This wall closes the hinge side of a furnace door that weighs 30 kg and is 720 mm high. Take x from the parting plane into the door, and z from mid-height. The wall's outer face lies 240 mm from the furnace axis, and the door's shell ends at x 205, where a cover joins it. The fibre lining must touch at x 0 before any steel does.

Two hinges are screwed on with M5 at x 22, z ±242 and ±278, into separate threaded blocks welded inside. Each hinge pulls with about 160 N and carries 150 N downward. Two M25 conduit glands pass through at x 110, z ±130. Top and bottom plates and the lining's brackets are welded to the inside. The skin may reach 60 °C. One per door makes 60 a year.

The wall is a shallow channel of 2 mm DC01, laser cut and folded, then welded into the shell and powder coated. Its web runs from x 1 to x 205, so the steel stands 1 mm behind the parting plane and the fibre faces meet first.

Both long edges are folded in by 28 mm. The flanges stiffen a sheet 720 mm high against the hinge pull and give the parting edge a closed, rounded face.

The hinge holes are 6.5 mm for M5. Sheet of 2 mm would hold only two and a half turns of thread, so the screws pass through to the blocks, and the wide holes absorb their welding error. The conduit holes are 25.4 mm, which lets an M25 gland through to its nut.

The part in FreeCAD (millimetres):

```python
"""Door rear wall."""

import FreeCAD as App
import Part
from FreeCAD import Vector

DEPTH = 480
HALF = DEPTH / 2
SHELL_W = 205
CHAMBER_H = 720
SHEET = 2
BEND_R = 2
WIDE = {3: 4, 4: 5.5, 5: 6.5, 6: 8, 8: 10}  # across bends and welds
Y = Vector(0, 1, 0)
BOTH = (-1, 1)
END = CHAMBER_H / 2
SEAM, RIM = 1, 28  # the shell stands back from the fibre's face; width of its flanges
HINGE_Z = 260
HINGE_SCREWS = [(22, -18), (22, 18)]  # x, z
CONDUIT_X, CONDUIT_Z, CONDUIT_D = 110, (310, 130), 25  # z: in the fixed half, in the door


def block(inset, r):
    """Block inset from the wall's outside, with its two upright edges at the rear rounded to r."""
    box = Part.makeBox(SHELL_W - SEAM - 2 * inset, RIM - inset, CHAMBER_H,
                       Vector(SEAM + inset, HALF - RIM, -END))
    edges = [e for e in box.Edges
             if abs(e.Length - CHAMBER_H) < 0.01 and e.CenterOfMass.y > HALF - RIM / 2]
    return box.makeFillet(r, edges)


def wall():
    """The shell's rear wall, flanged at the parting face and at the back."""
    return block(0, BEND_R + SHEET).cut(block(SHEET, BEND_R))


def wall_holes(places, d):
    return [Part.makeCylinder(d / 2, SHEET + 2, Vector(x, HALF + 1, z), -Y) for x, z in places]


def hinge_holes():
    screws = [(x, s * HINGE_Z + z) for s in BOTH for x, z in HINGE_SCREWS]
    conduits = [(CONDUIT_X, s * CONDUIT_Z[1]) for s in BOTH]
    return wall_holes(screws, WIDE[5]) + wall_holes(conduits, CONDUIT_D + 0.4)


result = wall().cut(Part.makeCompound(hinge_holes()))
Part.show(result)
```
